Gas enters our outdoor hob at the rear of this pipe and leaves it in a cross pipe behind the front panel. Take the front face of the housing's uprights as zero, on the hob's centre line.

The cross pipe is 304, 21.3 mm outside, with its axis 73.6 mm ahead; you meet it squarely. It hangs from the gas taps on two 304 tubes, 7.9 mm outside with 1.2 mm walls, which lean 30° from upright and enter the taps 25.7 mm from its axis. A 1.5 mm steel plate on the uprights has a 21.7 mm hole for you, and you are fixed to it there. The supply coupling, with a 1/2 NPT female thread, goes on your end 120 mm behind the uprights. The hose pulls on the coupling 23 mm further back, with up to 150 N downward, and the fitter's spanner twists it.

Propane at 2.7 kPa, 0.09 L/s. The joints must be tight for life. 2,000 pieces a year.

The thread decides the wall. A 1/2 NPT thread is about 1.45 mm deep, so thin tube is out. Schedule 40 pipe of 1/2 in size has 2.8 mm and keeps about 1 mm under the thread, even at the thin end of its taper. It is 304, like the pipe it is welded to.

The hose load bends it most at the plate: 150 N x 144 mm = 21,600 N·mm over 669 mm³ is 32 MPa.

The front end is coped to a 21.3 mm cylinder, so that it saddles the cross pipe and the weld runs along a close joint. The saddle's thin tips are trimmed 5 mm from the cross pipe's axis. Overall the pipe is 188.6 mm long.

It is sawn, threaded over 15 mm on the lathe and coped on the mill. It passes through the plate's hole with 0.2 mm all round and is welded there, so spanner torque and hose weight go into the uprights. The hose's tilt does not, as a 1.5 mm plate is too limp in twist to hold it. The cross pipe holds the front end down instead, with 21,600 N·mm / 73 mm = 296 N. Each of its two tubes takes 148 N, of which 74 N is crosswise: 74 N x 25.7 mm = 1,900 N·mm over 37.5 mm³ is 51 MPa, well under the 205 MPa at which 304 yields. The tubes' joints at the taps feel this load too, so the leak test must be done with the hose load on.

CAD program (CadQuery, mm):

```python
"""Inlet pipe. Origin: on the axis of the cross pipe (the manifold), to which its end is coped; z runs to the rear."""

from math import cos, radians, sin
import cadquery as cq

HEAVY = 2.66
LEAN = 30
KNOB_Y = -70
KNOB_Z = -172
BRACKET_BACK = 6.2
TAP_L = 56
TAP_PIPE = 18
PIPE = 21.3
PIPE_WALL = 2.8
PIPE_END = 120
COPE = 5
STUB = 15
FACE = cq.Plane((0, KNOB_Y, KNOB_Z), (1, 0, 0), (0, -cos(radians(LEAN)), sin(radians(LEAN))))  # the knobs' face
RAIL = FACE.toWorldCoords((0, -TAP_L / 2 - STUB - PIPE / 2, -BRACKET_BACK - HEAVY - TAP_PIPE))  # the manifold's middle


def tube(d, bore, low, high):
    """Straight tube or bar along z."""
    return cq.Workplane("XY", origin=(0, 0, low)).circle(d / 2).circle(bore / 2).extrude(high - low)


pipe = tube(PIPE, PIPE - 2 * PIPE_WALL, COPE, PIPE_END - RAIL.y)
pipe = pipe.cut(cq.Workplane("YZ").circle(PIPE / 2).extrude(PIPE, both=True))

result = pipe
```
